- Intermediate spur gear in a robot's wrist; its centre can be shifted to set the backlash.
- Datum: its inner face; heights in mm from there.
- Mates, module 0.8, both with profile shift +0.3: a pinion of 14 teeth at 46 mm and a wheel of 119 teeth, 12 mm wide, at 88 mm.
- Ball bearing 17 × 35 × 10 at 0.5 to 10.5. A 19 mm hexagon stands in its middle up to 13.2 and is turned with a ring spanner.
- Under the gear lie three screws, 27 mm from its centre and 40° apart. A key must reach them with the gear in place.
- Room from −1 to 13.5.
- Each mesh bears 1.2 kN in a brake stop. Grease.
- 1,600 a year.

Both centre distances give 101 teeth. A profile shift of −0.3 cancels that of the mates, so the centres stay standard. The face is 12 mm, like the wheel's.

An idler's teeth bend both ways in every turn. At 1.2 kN the root sees roughly 290 MPa, so I hob it from 16MnCr5 and case harden it.

The bearing is pressed into a 35 mm bore from the inner face, up to a lip 1.5 mm thick. The lip's 32 mm opening lets the ring spanner onto the hexagon.

The screws below are reached through nine 11 mm holes on a 54 mm circle. Nine holes stand 40° apart, like the screws, so all three line up at once in nine positions of the gear. About 6.7 mm of rim stays under the teeth, and 4 mm round the bearing.

The part in build123d (millimetres):

```python
"""Idler. z counts from the wrist's middle: the inner face, the datum, lies at z = 52.5."""

import math
from functools import cache
from typing import NamedTuple
from build123d import *

class Gear(NamedTuple):
    """Involute teeth, 20 degrees; one tooth points along +x."""
    module: float
    teeth: int
    shift: float = 0

    @property
    def radius(self):
        return self.module * self.teeth / 2

    @property
    def tip(self):
        return self.module * (self.teeth + 2 + 2 * self.shift)

    @property
    def backlash(self):
        """How much a finished tooth is under size; a mesh has twice this."""
        return 0.02 * self.module


class Ring(NamedTuple):
    """A bearing, seal or washer."""
    bore: float
    outside: float
    width: float


class Turned(NamedTuple):
    """A turned shape: outside and inside as (diameter, z) with z rising. Square outer corners get the lead-in, but on the sharp diameter; square inner ones the root radius."""
    outside: tuple
    inside: tuple = ()
    lead: float = 0.5
    sharp: float = 0
    root: float = 0

    def section(self):
        inside = self.inside or ((0, self.outside[0][1]), (0, self.outside[-1][1]))
        corners = [Vector(d / 2, z) for d, z in (*self.outside, *inside[::-1])]
        points = []
        for before, corner, after in zip(corners[-1:] + corners, corners, corners[1:] + corners[:1]):
            come, go = corner - before, after - corner
            lead = min(self.lead, 0.4 * come.length, 0.4 * go.length)
            if abs(come.dot(go)) < 1e-9 < come.cross(go).Z and lead > 0.15 and 2 * corner.X not in (0, self.sharp):
                points += [corner - come.normalized() * lead, corner + go.normalized() * lead]
            else:
                points.append(corner)
        return [(p.X, p.Y) for p in points]


def steps(start, *runs):
    """A stepped outline from z = start: each run is (diameter, the z where it ends)."""
    begins = (start, *(z for _, z in runs))
    return tuple(point for (d, end), begin in zip(runs, begins) for point in ((d, begin), (d, end)))


def polar(radius, angle, centre=(0, 0)):
    return centre[0] + radius * math.cos(math.radians(angle)), centre[1] + radius * math.sin(math.radians(angle))


def circle_of(count, diameter, first=0, centre=(0, 0)):
    return [polar(diameter / 2, first + 360 * k / count, centre) for k in range(count)]


FLOOR = Location()
TIGHT = 0.01  # the bore is twice this under the bearing's outside: N7
CENTRE = [(0, 0)]
IDLER_BEARING = Ring(17, 35, 10)  # 6003
IDLER = Gear(0.8, 101, -0.3)
WRIST_FACE = (52.5, 64.5)
IDLER_SEAT = 53
IDLER_HOLE, IDLER_CIRCLE = 11, 54  # a key reaches the screws under the gear through these holes
IDLER_BLANK = Turned(steps(WRIST_FACE[0], (IDLER.tip, WRIST_FACE[1])), steps(WRIST_FACE[0], (IDLER_BEARING.outside - 2 * TIGHT, IDLER_SEAT + IDLER_BEARING.width), (32, WRIST_FACE[1])), 0.3, IDLER.tip)


def polygon(points):
    return Face(Wire.make_polygon(points))


def rounded_polygon(corners):
    """Corners are (x, y), or (x, y, radius)."""
    face = polygon([corner[:2] for corner in corners])
    for x, y, *radius in corners:
        if any(radius):
            face = face.fillet_2d(*radius, face.vertices().sort_by_distance((x, y))[:1])
    return face


def half_tooth(gear, radius, backlash):
    """Half the angle, in degrees, that a tooth takes at this radius."""
    pressure = math.radians(20)
    roll = math.acos(min(gear.radius * math.cos(pressure) / radius, 1))
    thick = gear.module * (math.pi / 2 + 2 * gear.shift * math.tan(pressure)) - backlash
    return math.degrees(thick / 2 / gear.radius + math.tan(pressure) - pressure - math.tan(roll) + roll)


def tooth_gaps(gear):
    """The ring of gaps round a spur gear."""
    root, over = gear.tip / 2 - 2.25 * gear.module, gear.tip / 2 + 0.05 * gear.module
    foot = max(root, gear.radius * math.cos(math.radians(20)))
    arcs = [(0, 0.08, 0.25), (0.25, 0.6, 1)] if gear.teeth < 30 else [(0, 0.45, 1)]
    edges = []
    for k in range(gear.teeth):
        spot = lambda radius, hand, tooth=k: polar(radius, 360 * tooth / gear.teeth + hand * half_tooth(gear, radius, gear.backlash))
        for hand in (-1, 1):
            edges += [Edge.make_three_point_arc(*(spot(foot + share * (over - foot), hand) for share in arc)) for arc in arcs]
            if foot > root:
                edges.append(Edge.make_line(spot(root, hand), spot(foot, hand)))
        edges += [Edge.make_line(spot(over, -1), spot(over, 1)), Edge.make_line(spot(root, 1), spot(root, -1, k + 1))]
    return Face(Wire.make_circle(over + 1), [Wire(edges)])


def spun(section):
    return Solid.revolve(Plane.XZ * rounded_polygon(section), 360, Axis.Z)


def hollow_corner(before, corner, after):
    return (Vector(corner) - Vector(before)).cross(Vector(after) - Vector(corner)).Z < -1e-9


def turn(shape, on=FLOOR):
    section = shape.section()
    add(on * spun([(*corner, shape.root * hollow_corner(before, corner, after)) for before, corner, after in zip(section[-1:] + section, section, section[1:] + section[:1])]))


def bore(outline, points=CENTRE, on=FLOOR):
    """Round holes whose outline is (diameter, z) from end to end."""
    hole = spun([(0, outline[0][1]), *((d / 2, z) for d, z in outline), (0, outline[-1][1])])
    add([on * Pos(*point) * hole for point in points], mode=Mode.SUBTRACT)


def drill(diameter, start, end, points=CENTRE, on=FLOOR):
    bore(steps(start, (diameter, end)), points, on)


def cut_teeth(gear, face):
    extrude(Pos(0, 0, face[0]) * tooth_gaps(gear), face[1] - face[0], dir=(0, 0, 1), mode=Mode.SUBTRACT)


@cache
def make_idler():
    with BuildPart() as idler:
        turn(IDLER_BLANK)
        drill(IDLER_HOLE, *WRIST_FACE, circle_of(9, IDLER_CIRCLE))
        cut_teeth(IDLER, WRIST_FACE)
    return idler.part


result = make_idler()
```
